A laser scanner looks out of a vehicle through a narrow slot round one end. The pocket behind the slot needs a floor that hides the inside and returns no stray light. Datum: the vehicle's vertical centre line; (lengthwise, sideways) in mm; heights from the scan plane.

- Underside on three M5 pillars, 15 mm below the scan plane, at (295, 219), (295, -219) and (320, -107).
- The slot's lower edge is 8 mm below the plane.
- Scanner head 68 mm in diameter at (320, 155). The finished pocket is lowered over it.
- A 3 mm bent back wall stands on this part, its middle line through (255, 228), (273, 203), (273, -120) and (255, -228).
- The shell's inner faces lie at 368 lengthwise and 233 sideways. Its slanting corners are 382 from the centre, measured 51 degrees off lengthwise.
- Load: own weight, and 0.15 kg of back wall and pocket roof, which are cemented together on it. 200 a year.

Stray reflections matter here and strength doesn't, so the floor is 3 mm matt black ABS sheet, laser-cut flat. Its top ends up 12 mm below the scan plane, 4 mm under the slot's edge and out of the beam.

The outline follows the shell with 2 mm to spare at the end and sides. Its slanting corners are cut at 375 mm from the centre, 7 mm clear of the shell, with 14 mm radii. The inner edge follows the back wall. Two notches in it, for 30 mm tabs on the wall, set the wall's place while it is cemented.

The scanner opening is 76 mm, so the pocket drops over the 68 mm head with 4 mm all round and the scanner can stay where it is. Three 5.5 mm holes take the pillar screws.

CAD program (CadQuery, mm):

```python
"""Liner floor. Origin: on its underside, 15 mm below the scan plane, on the vehicle's vertical centre line; x is lengthwise, y sideways and z up."""

import math
import cadquery as cq

BLEND = 14
FACET_TURN = 51
LINER_X, LINER_Y, LINER_SCREW = 366, 231, (295, 219)
LINER_T = 3
LINER_TAB_Y = (-90, 90)
LINER_BACK = ((255, 228), (273, 203), (273, -120), (255, -228))  # behind the scanner's outermost rays
FLOOR_REACH = 375
HEAD_HOLE_D = 76
TAB = 30
TAB_PLAY = 0.2
SCANNER_AT = (320, 155)
SCANNER_FEET = ((-51, -30), (-51, 30), (0, -48), (0, 48))
CLEAR = {3: 3.4, 4: 4.5, 5: 5.5, 6: 6.6, 8: 9}
SCANNER_PLACES = [(SCANNER_AT[0] + x, SCANNER_AT[1] + y) for x, y in SCANNER_FEET]
LINER_PLACES = [LINER_SCREW, *((x, -y) for x, y in (LINER_SCREW, SCANNER_PLACES[2]))]
reach = FLOOR_REACH
hole_d = CLEAR[5]

tip, first_bend, second_bend, _ = ((x - LINER_T, y) for x, y in LINER_BACK)
turn = math.radians(FACET_TURN)
side_x, end_y = (reach - LINER_Y * math.sin(turn)) / math.cos(turn), (reach - LINER_X * math.cos(turn)) / math.sin(turn)
outline = [
    (tip[0] - 2, LINER_Y),
    first_bend,
    second_bend,
    (tip[0], -LINER_Y),
    (side_x, -LINER_Y),
    (LINER_X, -end_y),
    (LINER_X, end_y),
    (side_x, LINER_Y),
]
plate = (
    cq.Workplane("XY")
    .polyline(outline)
    .close()
    .extrude(LINER_T)
    .edges("|Z")
    .filter(lambda e: e.Center().x > side_x - 1)
    .fillet(BLEND)
)
plate = plate.cut(
    cq.Workplane("XY")
    .pushPoints([(first_bend[0] + LINER_T / 2, y) for y in LINER_TAB_Y])
    .rect(2 * LINER_T + TAB_PLAY, TAB + TAB_PLAY)
    .extrude(LINER_T)
)
plate = plate.cut(cq.Workplane("XY").center(*SCANNER_AT).circle(HEAD_HOLE_D / 2).extrude(LINER_T))
plate = plate.cut(cq.Workplane("XY").pushPoints(LINER_PLACES).circle(hole_d / 2).extrude(LINER_T))

result = plate
```
